- Carries drive from a robot's central gearbox to its front axle.
- At each end it enters a steel cup with a 6 mm bore and two slots 2.08 mm wide. Hardened pins, 2 mm thick and 10 mm long, drive in these slots.
- The pins' centres are 133.4 mm apart and lie parallel. From each pin's centre, the cup's mouth is 4 mm toward the shaft's middle and its floor 3 mm the other way.
- The chassis flexes: allow 1 mm of end movement into either cup, and a few degrees of rocking.
- Torque: 2.8 N m at most, limited by a clutch, in both directions.
- Dust and splashes.
- 30 a year.

A rigid shaft between two bearings would bind as the chassis flexes, so I make a dogbone: a ball at each end, crossed by its pin.

Each ball is 5.92 mm across in the 6 mm bore, and its tip ends 2 mm past the pin. That leaves the 1 mm of plunge before the cup's floor.

Behind the ball the shaft narrows to 4.4 mm, as far as 5 mm from the pin. When the shaft has moved in by 1 mm, the cup's mouth lies just there, and 0.8 mm of room all round lets the shaft rock. The rest is 6 mm thick.

The neck sets the material: 2.8 N m gives 16 × 2,800/(π × 4.4³) = 167 MPa of shear. Quenched and tempered 42CrMo4 carries that with reserve and needs no further hardening, as the pins do the rubbing. Both ends are turned, and the pin holes are reamed to 1.98 mm so that they grip.

The model, in CadQuery:

```python
"""Front centre shaft."""

import math
import cadquery as cq

WHEELBASE = 305
PIN, PIN_PRESS = 2, 0.02  # cross pins of the drive line; the hole that grips an m6 pin is reamed this much under
BEVEL_PIN_AT = 39.6
DRIVE_CUP_PIN = 3.5
BONE_D = 6
BONE_NECK = 4.4
BONE_TIP = 2
BONE_AT = 11
PINION_CUP = BEVEL_PIN_AT - DRIVE_CUP_PIN
BOX_FRONT = 40
BOX_L = 34
PLATE_T = 3
BOX_REAR = BOX_FRONT + BOX_L
DRIVE_CUPS = [(PINION_CUP - WHEELBASE / 2, 1), (BOX_FRONT - 1, -1), (BOX_REAR + PLATE_T + 1, 1), (WHEELBASE / 2 - PINION_CUP, -1)]  # y of the foot, way of the mouth
BONE_PINS = [y + s * BONE_AT for y, s in DRIVE_CUPS]

BONE_R = BONE_D / 2 - 0.04
BONE_END = [(math.sqrt(BONE_R ** 2 - BONE_TIP ** 2), -BONE_TIP), (BONE_R, 0), (math.sqrt(BONE_R ** 2 - 1.5 ** 2), 1.5), (BONE_NECK / 2, 2.2), (BONE_NECK / 2, 5), (BONE_D / 2, 6.5)]  # about the ball's middle
length = BONE_PINS[1] - BONE_PINS[0]

near, far = BONE_END, [(r, length - z) for r, z in reversed(BONE_END)]
shaft = (
    cq.Workplane("XZ")
    .moveTo(*near[0])
    .threePointArc(near[1], near[2])
    .polyline(near[3:] + far[:-2], includeCurrent=True)
    .threePointArc(far[-2], far[-1])
    .lineTo(0, far[-1][1])
    .lineTo(0, near[0][1])
    .close()
    .revolve(360, (0, 0, 0), (0, 1, 0))
)
bores = (
    cq.Workplane("YZ")
    .pushPoints([(0, 0), (0, length)])
    .circle((PIN - PIN_PRESS) / 2)
    .extrude(BONE_D, both=True)
)

result = shaft.cut(bores)
```
